- This gear turns a child's carousel and forms the outer half of its slip clutch.
- Datum: the pinion's axis, and the deck's top face.
- Driven gear: 50 teeth, module 0.8, 20 degrees, its axis 27.2 mm away, teeth from 5.5 to 10 mm high. A plate closes the space above 10 mm.
- Clutch hub: a spindle 5.95 mm across at its foot and 5.8 mm at its top, 8 mm high. Three spring arms between 0.7 and 3.5 mm high carry noses at 8.6 mm radius, which may be pressed in by 0.6 mm. They drive anticlockwise seen from above, and should slip at about 35 N mm.
- A fixed hub stands 10.8 mm from this axis, on the driven gear's side.
- Light grease, dry room, quiet running.
- Quantity: 100,000 a year.

The centre distance settles the tooth count: 2 x 27.2/0.8 - 50 = 18, just enough to avoid undercut at 20 degrees. The teeth are 4.5 mm wide and thinned for backlash.

The spring arms reach beyond the gear's own 8 mm tip radius, so they can't fit inside it. They work in a drum below the teeth, about 20 mm across, which passes under the driven gear and clears the fixed hub by more than 0.8 mm.

Inside are 15 saw teeth, a multiple of three, so all three noses drop together. Valleys at 8.7 mm leave the noses free; crests at 8.0 mm press them in by the permitted 0.6 mm. The driving flank rises 0.7 mm over 5 degrees, about 45 degrees steep, so it can carry torque and still let go.

Moulded acetal suits both sliding and meshing. A gate in the middle of the top helps it stay round. The bore has 0.1 mm of play a side on the spindle.

CAD program (FreeCAD, mm):

```python
"""Pinion. Its axis is Z, and the deck's top face lies at z = 55.5, not at zero."""

import FreeCAD as App
import Part
from FreeCAD import Vector
from math import acos, cos, degrees, radians, sin, tan

WALL = 2
DRAFT = 1
MODULE = 0.8
PINION_TEETH = 18
BACKLASH = 0.2
GEAR_Z = 60.5
GEAR_W = 4.5
SHAFT_L = 10
FINGER_Z = (56.2, 59)
SPINDLE_D = 5.8
NOTCHES, NOTCH_R, NOTCH_FLANK, DRUM_D = 15, (8, 8.7), 5, 19.8
DECK_Z = 55.5
DECK_UNDER = DECK_Z - WALL


def slope(height, angle=DRAFT):
    return height * tan(radians(angle))


def polar(r, angle, z):
    return Vector(r * cos(radians(angle)), r * sin(radians(angle)), z)


def post(d, root, tip, draft=0.6):
    """A drafted boss or core pin that has its diameter at the tip."""
    more = slope(tip - root, draft)
    return Part.makeCone(d / 2 + more, d / 2, tip - root, Vector(0, 0, root))


def gear_outline(teeth, z):
    """Involute teeth of 20 degrees, one on X."""
    pitch = MODULE * teeth / 2
    base, tip, root = pitch * cos(radians(20)), pitch + MODULE, pitch - 1.25 * MODULE

    def involute(r):
        return degrees(tan(acos(base / r)) - acos(base / r))

    def half(r):
        return 90 / teeth - degrees(BACKLASH / 4 / pitch) + involute(pitch) - involute(max(r, base))

    edges = []
    for k in range(teeth):
        at = 360 * k / teeth
        root_a, pitch_a, tip_a = [polar(r, at - half(r), z) for r in (root, pitch, tip)]
        tip_b, pitch_b, root_b = [polar(r, at + half(r), z) for r in (tip, pitch, root)]
        next_root = polar(root, at + 360 / teeth - half(root), z)
        edges += [
            Part.Arc(root_a, pitch_a, tip_a).toShape(),
            Part.LineSegment(tip_a, tip_b).toShape(),
            Part.Arc(tip_b, pitch_b, root_b).toShape(),
            Part.LineSegment(root_b, next_root).toShape(),
        ]
    return Part.Wire(edges)


SHAFT_END = DECK_UNDER + SHAFT_L


def make_pinion():
    gear = Part.Face(gear_outline(PINION_TEETH, GEAR_Z)).extrude(Vector(0, 0, GEAR_W))
    drum = post(DRUM_D, FINGER_Z[0], GEAR_Z, DRAFT)
    points = [
        polar(r, a + 360 * k / NOTCHES, FINGER_Z[0])
        for k in range(NOTCHES)
        for r, a in ((NOTCH_R[1], 0), (NOTCH_R[0], NOTCH_FLANK))
    ]
    notches = Part.Face(Part.makePolygon(points + points[:1])).extrude(
        Vector(0, 0, FINGER_Z[1] - FINGER_Z[0])
    )
    bore = post(SPINDLE_D + 0.2, FINGER_Z[1], SHAFT_END + 0.3)
    return drum.fuse(gear).cut(notches).cut(bore)


result = make_pinion()
Part.show(result)
```
